- Carries one lower side of a wafer cassette in a spinning rotor and joins the rotor's two ends.
- Datum: spin axis, x toward the cassette's feet, y to this side, z from the drive-end dish.
- The foot stands at x 85.7. Its outer corner, well rounded, is at y 55.5, and from there the cassette wall leans outward by 11° toward −x.
- Dish at z 0. At z 159 is the back of a ring whose opening has a radius of 102.5 mm; both ends are welded.
- The cassette enters from the ring end, pushed by hand.
- At 2,000 rpm the cassette presses with about 200 N on this side. With the guide's own pull, allow 880 N outward, spread along it.
- Water spray must reach the wafers and leave again; no corner may hold water. 20 to 60 °C.
- 200 a year.

One Z-shaped sheet does the whole job. The foot flange, 20 mm, takes the cassette's foot, the 54.7 mm web follows its 11° wall, and a 15 mm outer flange stiffens the web's free edge. It is 2 mm 316L, laser cut and bent at 2 mm inside radius.

Nearly all of the web lies inside the ring's opening, so it can't simply butt against the ring. A 46 mm flap from the web and a 15 mm tab from the foot fold outward and lap 6 mm behind the ring. Their rounded bends also lead the cassette in. The corners between bends are left open as reliefs.

Four 25 mm windows let spray through the web. Five 17 mm holes run right across the foot bend, where water would collect. Four scallops open the outer flange.

The flap's sharp corner is the weak spot: I estimate 160 MPa there against a 170 MPa minimum yield, to be proved by a spin test.

The part in build123d (millimetres):

```python
"""Right guide. Z section, drawn about the spin axis; the dish's face, on which it stands, is at z = DISH_H, not 0."""

from math import radians, tan
from build123d import *

DISH_H = 10
CAGE_H = 159  # between dish and ring
RING_Z = DISH_H + CAGE_H
OPENING_R = 102.5  # clears the corners of the guides
SHEET_T, BEND_R = 2, 2
MID_R = BEND_R + SHEET_T / 2
WALL_H = CAGE_H - BEND_R - SHEET_T
FLANGE_TIP = Vector(33, 82)
WEB_START = Vector(FLANGE_TIP.X, 67)
WEB_ANGLE, WEB_L = 11, 54.7  # a cassette 152 wide and 146 high has 0.85 of play toward -x, where two rails hold it in, 0.2 at 60 C
WEB_WAY = Vector(1, 0).rotate(Axis.Z, -WEB_ANGLE)
WEB_END = WEB_START + WEB_WAY * WEB_L
FOOT_L = 20
FOOT_WAY = Vector(0, -1)
FOOT_TIP = WEB_END + FOOT_WAY * FOOT_L
WEB = Plane(WEB_START, x_dir=WEB_WAY, z_dir=WEB_WAY.rotate(Axis.Z, -90))
FOOT = Plane(WEB_END, x_dir=FOOT_WAY, z_dir=FOOT_WAY.rotate(Axis.Z, -90))
Z_BEND = 90 - WEB_ANGLE
SETBACK = MID_R * tan(radians(Z_BEND / 2))
WINDOW_D, WINDOW_AT, WINDOW_Z = 25, 19.5, [37 + 35 * i for i in range(4)]
DRAIN_D, DRAIN_Z = 17, [36.5 + 25.4 * i for i in range(5)]
SCALLOP_D, SCALLOP_DEPTH, SCALLOP_Z = 19, 6.5, [49.5 + 33.5 * i for i in range(4)]
FLAP_FROM, FLAP_TO = 3, 49  # along the web; the corners stay open as bend reliefs
TAB_W = 15
FLAP = (WEB, FLAP_FROM, FLAP_TO, Vector(0, 1))  # its wall, its ends along that wall, the way of its sides
TAB = (FOOT, FOOT_L - TAB_W, FOOT_L, Vector(1, 0))
LAP_R = OPENING_R + 6  # flap and tab lap behind the ring to here

mid_bend = SETBACK - MID_R * radians(Z_BEND / 2)
with BuildPart() as guide:
    with BuildSketch(Plane.XY.offset(DISH_H)):
        with BuildLine():
            FilletPolyline(FLANGE_TIP, WEB_START, WEB_END, FOOT_TIP, radius=MID_R)
        trace(line_width=SHEET_T)
    extrude(amount=WALL_H)
    # flap and tab fold outward and lie behind the ring
    for wall, start, end, way in (FLAP, TAB):
        top = Plane(wall.from_local_coords((start, DISH_H + WALL_H)), x_dir=wall.x_dir)
        with BuildSketch(top):
            Rectangle(end - start, SHEET_T, align=(Align.MIN, Align.CENTER))
        revolve(axis=Axis(top.origin - wall.z_dir * MID_R, -wall.x_dir), revolution_arc=90)
        a, b = (wall.from_local_coords((s, 0, -MID_R)) for s in (start, end))
        with BuildSketch(Plane.XY.offset(RING_Z)):
            Polygon(a, b, b + way * LAP_R, a + way * LAP_R, align=None)
            Circle(LAP_R, mode=Mode.INTERSECT)
        extrude(amount=-SHEET_T)
    # spray windows, drains across the foot bend, scallops in the outer flange
    with BuildSketch(WEB):
        with Locations(*[(WINDOW_AT, z) for z in WINDOW_Z]):
            Circle(WINDOW_D / 2)
    extrude(amount=SHEET_T, both=True, mode=Mode.SUBTRACT)
    for wall, s in ((WEB, WEB_L - mid_bend), (FOOT, mid_bend)):
        with BuildSketch(wall):
            with Locations(*[(s, z) for z in DRAIN_Z]):
                Circle(DRAIN_D / 2)
        extrude(amount=SHEET_T, both=True, mode=Mode.SUBTRACT)
    with BuildSketch(Plane.YZ.offset(FLANGE_TIP.X)):
        with Locations(*[(FLANGE_TIP.Y - SCALLOP_DEPTH + SCALLOP_D / 2, z) for z in SCALLOP_Z]):
            Circle(SCALLOP_D / 2)
    extrude(amount=SHEET_T, both=True, mode=Mode.SUBTRACT)

result = guide.part
```
